Each end of a hosed-down cabinet is closed by a cover of 1.5 mm sheet, 2 m high, its edges folded 13 mm deep towards the frame, and behind both its long edges a strip must hold the cover at the right distance from the frame's post and keep the edge straight. Measured from the frame's nearest vertical edge, the post's flat outer wall ends at 55 mm, and a foam seal 7 mm thick, which needs a squeeze of 25 to 35 %, lies from 28 to 36 mm and leaves 989 mm free above and below mid-height. Screws of 5.5 mm draw cover and strip onto the post 46 mm from that edge, at mid-height and 860 mm above and below it; 400 strips a year are required.

The strip is a spacer first. At 5 mm thick it lets the foam go from 7 to 5 mm, a squeeze of 29 %, and then metal meets metal, so a hard-driven screw cannot crush the seal further.

It also has to keep the edge straight between screws. A solid bar of 5 mm is (5 / 1.5)³ = 37 times as stiff as the same width of cover sheet. Even so, three screws, 860 mm apart, are not enough. At this squeeze soft EPDM foam 8 mm wide pushes with about 20 kPa, or 0.16 N per mm of length. Strip and folded edge together have a second moment of about 900 mm⁴. The strip lies on the post past the outer screws too, so it is held nearly square at all three, and the full push would bow it by 0.16 × 860⁴ / (384 × 210,000 × 900) = 1.2 mm. The foam eases as the edge gives way, but midway between screws the edge would still settle about 0.8 mm out, and the squeeze would fall to (2 − 0.8) / 7 = 17 %. So the strip takes two more screws, 430 mm above and below mid-height. Half the span bows a sixteenth as far, 1.2 / 16 = 0.08 mm, and the squeeze stays at (2 − 0.08) / 7 = 27 %. The designers of cover and post are asked for holes at these two heights, on the line of the other screws: 6.5 mm in the cover, and 4.4 mm in the post's wall, where the screws cut their own thread.

The width of 15 mm, centred on the screws, keeps 2.5 mm from the foam and ends 1.5 mm inside the post's wall. The length of 1,920 mm carries the support 100 mm past the outer screws and stops 29 mm short of the foam at each end.

Mild steel S235 can be stitch-welded to the cover and powder-coated with it. The strip is laser-cut flat, with five holes of 6.5 mm that clear the screws.

CAD program (CadQuery, mm):

```python
"""Side strip. The origin is at mid-height on the screws' line, 46 mm from the frame's edge; x runs from the cover to the post."""

import cadquery as cq

CLEAR = 6.5
PANEL_GAP = 5
SIDE_LEVELS = (-860, -430, 0, 430, 860)  # close enough that the foam can't bow the edge
SIDE_STRIP_W = 15
SIDE_STRIP_L = 1920

# it stiffens the panel's edge and seats it on the upright
result = (
    cq.Workplane("YZ")
    .rect(SIDE_STRIP_W, SIDE_STRIP_L)
    .pushPoints([(0, z) for z in SIDE_LEVELS])
    .circle(CLEAR / 2)
    .extrude(PANEL_GAP)
)
```
